The owner of a pool cleaner chooses how tightly it curves by moving one piece by hand, sideways in the nose. It limits the front axle's swing to 0, 5 or 10°.

Datum: midway between two guide posts, at their shoulders; x toward the tail, y across, z up.

- Posts: 7.7 shanks at y ±24, 4.4 high, each with a 12 mm washer on top. A sponge ring 14 across and 2 thick goes under each washer.
- Axle finger: 4 mm round, 90 from a pivot at x 21.5, y 40. It swings toward the nose from (21.5, −50), and its lower end is at z 0. It hangs from an arm that sweeps over the tab, with its underside at z 3.6.
- Nose wall: x −13.5 to −11, with a window y ±17.5, z −11 to 41. The owner reaches in from the front at z 9 to 41. Keep the window covered behind where the owner reaches in, at every setting; a gap of 3 is allowed.
- Ceiling: z 41.5.
- Force from the finger up to 7 N; it must not shift the setting.
- Sand, chlorine, wet fingers. 15,000 a year.

Three settings in a window 35 mm wide suggest steps of 12 mm, or 24 mm of travel. A 3 mm plate slides on the posts in two slots 8 mm wide, whose ends stop it.

Its rear edge has three lands, one for each angle. They lie about 7.8 mm apart in x, because 90 × sin 5° = 7.8. Each land is 6 mm long and parallel to the travel, so the finger's push has no component that shifts the tab. Slopes join the lands.

The sponge rings, 2 mm thick, have 1.4 mm between plate and washer. This 30% squeeze holds the setting by friction; the force by hand is to be tested.

A knob 10 mm wide stands out 11 mm through the wall. Behind it an upright shield, from y −19 to 43 and up to z 39, still covers the window's full width after 24 mm of travel and leaves 2 mm open at the top. Acetal slides wet without grease. The part is moulded in orange, so that the owner finds it, and the knob is hollow with 2 mm walls; where it joins the shield, it is 3.7 mm thick.

The part in CadQuery (millimetres):

```python
"""Steering tab. The brief's datum lies at (-176.5, 0, 57) here; the axes point the same ways."""

from math import radians, sin
import cadquery as cq

FRONT_X = -155
PIVOT_Y = 40
MOST_SKEW = 10
FINGER_ARM = 90
FINGER_D = 4
TAB_Z, TAB_STEP, TAB_GUIDES = 57, 12, (-176.5, 24)
NOOK_X = -190


def rect(u0, u1, v0, v1, w, grow=0.0, radius=0):
    """A rectangle at height w, grown outward by grow."""
    face = cq.Sketch().rect(u1 - u0 + 2 * grow, v1 - v0 + 2 * grow)
    if radius:
        face = face.vertices().fillet(max(radius + grow, 0.3)).reset()
    return face.moved(cq.Location(cq.Vector((u0 + u1) / 2, (v0 + v1) / 2, w)))


def pad(u0, u1, v0, v1, w0, w1, grow0, grow1, radius=0):
    """A rectangular block from w0 to w1; the two growths give it its draft."""
    return (
        cq.Workplane("XY")
        .placeSketch(rect(u0, u1, v0, v1, w0, grow0, radius), rect(u0, u1, v0, v1, w1, grow1, radius))
        .loft(ruled=True)
    )


def tab_knob(wall=0.0):
    return pad(-201, NOOK_X + 4, TAB_STEP - 5, TAB_STEP + 5, 75 - wall, 93 - wall, -wall, -0.3 - wall, 2)


y, back = PIVOT_Y - FINGER_ARM, TAB_GUIDES[0] + 8
lands = [
    (FRONT_X - FINGER_D / 2 - 0.03 - FINGER_ARM * sin(radians(MOST_SKEW * (1 - k / 2))), y + k * TAB_STEP + s * 3)
    for k in range(3)
    for s in (-1, 1)
]

# plate, shield and knob
tab = (
    cq.Workplane("XY", origin=(0, 0, TAB_Z))
    .polyline([(NOOK_X + 3, lands[0][1]), *lands, (back, y + 3 * TAB_STEP), (back, 56), (NOOK_X + 3, 56)])
    .close()
    .extrude(3)
    .union(pad(NOOK_X + 3.4, NOOK_X + 5.2, -19, 43, TAB_Z + 1, 96, 0.35, 0))
    .union(tab_knob())
    .cut(tab_knob(2).intersect(pad(-210, NOOK_X + 1.5, 0, 30, 70, 95, 0.3, 0)))
    .cut(pad(NOOK_X, NOOK_X + 3.6, TAB_STEP - 5, TAB_STEP + 5, TAB_Z, 75, 0.3, 0))
)
for s in (-1, 1):
    guide = (
        cq.Workplane("XY", origin=(TAB_GUIDES[0], s * TAB_GUIDES[1] + TAB_STEP, TAB_Z))
        .rect(8, 2 * TAB_STEP + 2 * 3.9)
        .extrude(3)
        .edges("|Z")
        .fillet(3.9)
    )
    tab = tab.cut(guide)

result = tab
```
